A tilting camera on a turntable needs a dark cover that hides its motor and cheeks. It turns with the table at 90°/s, under a clear dome.

Heights are above the fixed head plate; x runs along the tilt axis, y to the rear.

- Turntable top at 24, with screw holes at (30, 29) and (−30, −29), screwed from below.
- Tilt axis at 75. The camera's ball has a radius of 43. Its lens is 18 across, runs 17 above the axis, and tilts from 20° down to 80° up.
- The tilt motor, 28 in diameter, reaches x 39.5. The cheeks stay within x ±25.5 and y ±23.
- The dome's inside is at 125 over the centre. A trim ring with an opening of 47.5 radius surrounds the cover at 82. It turns with the table and has a notch for the lens in front, 26 wide at y −40 and 72 at y −86, which reaches down to 42.

Leads leave below. Yearly need: 120.

Between the ball's 43 and the trim ring's 47.5 there is little room, so the cover is a thin dome: 46 outside, 2 thick, 1 mm clear of the ball. Its top stands at 119, 5 below the clear dome. The motor's corner lies at 42 from the centre and fits inside too.

Below the axis the wall runs down to 34, which leaves 10 above the table for the leads. The trim ring hides what is underneath, except in front, where its notch reaches down to 42. A wall that ended at 61, level with the motor's lower edge, would show the cheeks there over 19 of height. Two round legs of 7.6 diameter carry the cover down to the table. They stand just inside the outer radius, and each has a 2.3 hole, 11 deep, for a self-tapping screw.

The lens looks through a slot 24 wide, 3 more than the lens on each side. It starts 27° below level, 7° lower than the camera tilts. It runs to 30° past the top, because the lens sits off the axis and swings back when it looks up. PA12 printed from powder needs no supports inside the dome. Dark paint finishes it.

The model, in build123d:

```python
"""Camera shroud."""

from build123d import *

UP, DOWN = (Align.CENTER, Align.CENTER, Align.MIN), (Align.CENTER, Align.CENTER, Align.MAX)


def pins(spots, d, z0, z1):
    """Cylinders along z, for holes and bosses."""
    return [Solid.make_cylinder(d / 2, abs(z1 - z0), Plane((x, y, min(z0, z1)))) for x, y in spots]


HEAD_Z = 1472
TILT_Z = 1547
BALL_R = 46
TILT_H = TILT_Z - HEAD_Z
PAN_MOTOR = (60, 20)
TABLE_Z = PAN_MOTOR[1]
TABLE_T = 4
TABLE_TOP = TABLE_Z + TABLE_T
SHROUD_LEGS = [(30, 29), (-30, -29)]

with BuildPart() as outside:
    with Locations((0, 0, TILT_H)):
        Sphere(BALL_R, arc_size1=0, align=UP)
        Cylinder(BALL_R, TILT_H - TABLE_TOP, align=DOWN)
with BuildPart() as shroud:
    add(outside.part)
    with Locations((0, 0, TILT_H)):
        Sphere(BALL_R - 2, arc_size1=0, align=UP, mode=Mode.SUBTRACT)
        Cylinder(BALL_R - 2, 60, align=DOWN, mode=Mode.SUBTRACT)
    with Locations((0, 0, TABLE_TOP + 10)):    # room for the leads; the wall above it hides the cheeks behind the trim ring's notch
        Box(100, 100, 60, align=DOWN, mode=Mode.SUBTRACT)
    with BuildSketch(Plane.YZ):    # the slot that the lens looks through
        Polygon((0, TILT_H), (-60, TILT_H - 30), (-60, TILT_H + 60), (35, TILT_H + 60), align=None)
    extrude(amount=12, both=True, mode=Mode.SUBTRACT)
    add(pins(SHROUD_LEGS, 7.6, TABLE_TOP, TILT_H + 2))
    add(pins(SHROUD_LEGS, 2.3, TABLE_TOP, TABLE_TOP + 11), mode=Mode.SUBTRACT)

result = shroud.part
```
